A rover's wheel rim is split in the middle, so that its small, stiff tyre can be fitted without levers. This is the outboard half, which also centres the wheel on its hub.

Datum: the plane where the halves meet, outboard positive.

- Tyre: bead seat 152 mm across; its bead is held at +40 mm.
- Inboard half: a 4 mm disc with eight 6.6 mm holes on a 122 mm circle, for M6 screws.
- Hub: a pilot of 49.96 mm reaches +7 mm; four M8 threads on an 80 mm circle lie behind the inboard half.
- Inner tube's valve: 8 mm across, leaves the tyre inward at +14 mm.
- Load at the tyre: 510 N upward, in the datum plane; torque 54 N·m.
- Sand, indoors. Eight a year.

Face, bead seat and centre bore must run true, so I turn them in one chucking from 6061-T6, then hollow the piece out from the other side.

A disc 4 mm thick lies on the joint plane. The wheel's load acts in that plane and hardly bends it. Its 50 mm bore fits the hub's pilot. Four 9 mm holes take the M8 screws, which share 54 / 0.04 = 1,350 N of the drive's pull, and eight 6.6 mm holes join the halves. Their M6 screws also hold the halves together against the tyre's pressure; undone on a pumped-up tyre, they let the halves fly apart. A plain disc wouldn't warn of this, so "LET AIR OUT FIRST" is engraved in its outboard face, in letters 4 mm high and 0.3 mm deep. It stands just inside these holes, where the screws' heads leave it in sight.

The bead seat is 152 mm across and 40 mm long. A flange of 170 mm, 3 mm thick, holds the bead. The wall under the seat is 5.5 mm near the disc, where a 10 mm hole lets the valve through, and 4 mm further out to save mass. Turned edges are broken by up to 0.8 mm to spare the tube and hands. Air presses the tube onto the outer edge of the valve's hole, and a sharp one could cut it, so that edge is rounded by 0.8 mm too; the inner one is only deburred.

CAD program (build123d, mm):

```python
"""Rim half."""

import math
from collections import namedtuple
from build123d import *

X = Vector(1, 0, 0)
Z = Vector(0, 0, 1)
PITCH = {2.5: 0.45, 3: 0.5, 4: 0.7, 5: 0.8, 6: 1, 8: 1.25, 10: 1.5}
CLEAR = {2.5: 2.9, 3: 3.4, 4: 4.5, 5: 5.5, 6: 6.6, 8: 9}
LEAD_IN = 0.5
Turned = namedtuple("Turned", "start outside inside edge grooves thread", defaults=((), LEAD_IN, (), None))
Holes = namedtuple("Holes", "kind d points way depth blind sink pitch", defaults=(False, None, None))


def ring(pcd, count, z, first=0):
    """Points on a bolt circle."""
    angles = [math.radians(first + 360 * k / count) for k in range(count)]
    return [(pcd / 2 * math.cos(a), pcd / 2 * math.sin(a), z) for a in angles]


RIM_D, RIM_BEAD, RIM_W, RIM_DISC, RIM_LIP, RIM_PCD, RIM_N, VALVE_Z = 170, 152, 80, 4, 3, 122, 8, 14  # a 6 inch bead seat
HUB_PILOT = 50
HUB_PCD = 80
RIM_HALF = Turned(
    0, [(RIM_BEAD, RIM_W / 2), (RIM_D, RIM_W / 2 + RIM_LIP)],
    [(HUB_PILOT, RIM_DISC), (136, 7, 141), (141, 22), (144, RIM_W / 2), (144, RIM_W / 2 + RIM_LIP, 150)], 0.8,
)
RIM_HOLES = [
    Holes("drill", CLEAR[8], ring(HUB_PCD, 4, 0), Z, RIM_DISC),
    Holes("drill", CLEAR[6], ring(RIM_PCD, RIM_N, 0, 180 / RIM_N), Z, RIM_DISC),
]
VALVE_HOLE = [Holes("drill", 10, [(RIM_BEAD / 2 + 1, 0, VALVE_Z)], -X, 7.5)]  # from 1 outside the seat
WARNING, WARNING_SIZE, WARNING_R, WARNING_DEEP = "LET AIR OUT FIRST", 5.6, 48, 0.3  # capitals 4 high, 1 clear of the M6 screws' heads


def contour(start, steps, edge, outward):
    """The (radius, z) corners of a turned side. Corners that stand out are chamfered, and slight steps ramped; outward is 1 outside and -1 inside."""
    points, z = [], start
    for k, (d, end, *taper) in enumerate(steps):
        last = taper[0] if taper else d
        before = outward * (d - steps[k - 1][-1 if len(steps[k - 1]) > 2 else 0]) / 2 if k else edge * 2
        after = outward * (last - steps[k + 1][0]) / 2 if k + 1 < len(steps) else edge * 2
        for r, at, rise, way in ((d / 2, z, before, 1), (last / 2, end, after, -1)):
            cut = 0 if not r or rise <= 0 or taper else rise if rise < 0.6 and 0 <= k - way < len(steps) else min(edge, rise * 0.6)
            points += [(r - outward * cut, at), (r, at + way * max(cut, edge))][::way] if cut else [(r, at)]
        z = end
    return [p for k, p in enumerate(points) if not k or math.dist(p, points[k - 1]) > 1e-6]


def turn(piece):
    """Draws a turned piece's section and cuts its grooves."""
    inside = piece.inside or [(0, piece.outside[-1][1])]
    with BuildSketch(Plane.XZ) as section:
        Polygon(*contour(piece.start, piece.outside, piece.edge, 1), *contour(piece.start, inside, piece.edge, -1)[::-1], align=None)
        for d, low, high in piece.grooves:
            in_bore = any(0 < d - step[0] < 4 for step in piece.inside)
            with Locations((d / 2, low)):
                Rectangle(3, high - low, align=(Align.MAX if in_bore else Align.MIN, Align.MIN), mode=Mode.SUBTRACT)
    return section.sketch


def core_depth(holes):
    """How deep a blind tapped hole is drilled."""
    return holes.depth + 2.5 * (holes.pitch or PITCH[holes.d])


def drills(table):
    """The solids that a table of holes takes out."""
    tools = []
    for holes in table:
        steps = [(holes.d, holes.depth), *([holes.sink] if holes.sink else [])]
        if holes.kind == "tap" and holes.blind:
            steps.append((holes.d - (holes.pitch or PITCH[holes.d]), core_depth(holes)))
        tools += [Solid.make_cylinder(d / 2, depth, Plane(p, z_dir=holes.way)) for p in holes.points for d, depth in steps]
    return tools


piece = RIM_HALF
table = RIM_HOLES + VALVE_HOLE

with BuildPart() as part:
    revolve(Rot(0, 0, 180) * turn(piece), Axis.Z)  # the surface's seam lies opposite the valve's hole
    if table:
        add(drills(table), mode=Mode.SUBTRACT)
    # Air presses the tube onto the outer edge of the valve's hole
    fillet(part.edges().filter_by(lambda e: e.bounding_box().min.X > RIM_BEAD / 2 - 1), piece.edge)
    with BuildSketch(Plane((0, 0, RIM_DISC), (1, -1, 0), Z)):  # the warning, midway between two of the hub's screws
        with Locations((0, WARNING_R)):
            Text(WARNING, WARNING_SIZE)
    extrude(amount=-WARNING_DEEP, mode=Mode.SUBTRACT)

result = part.part
```
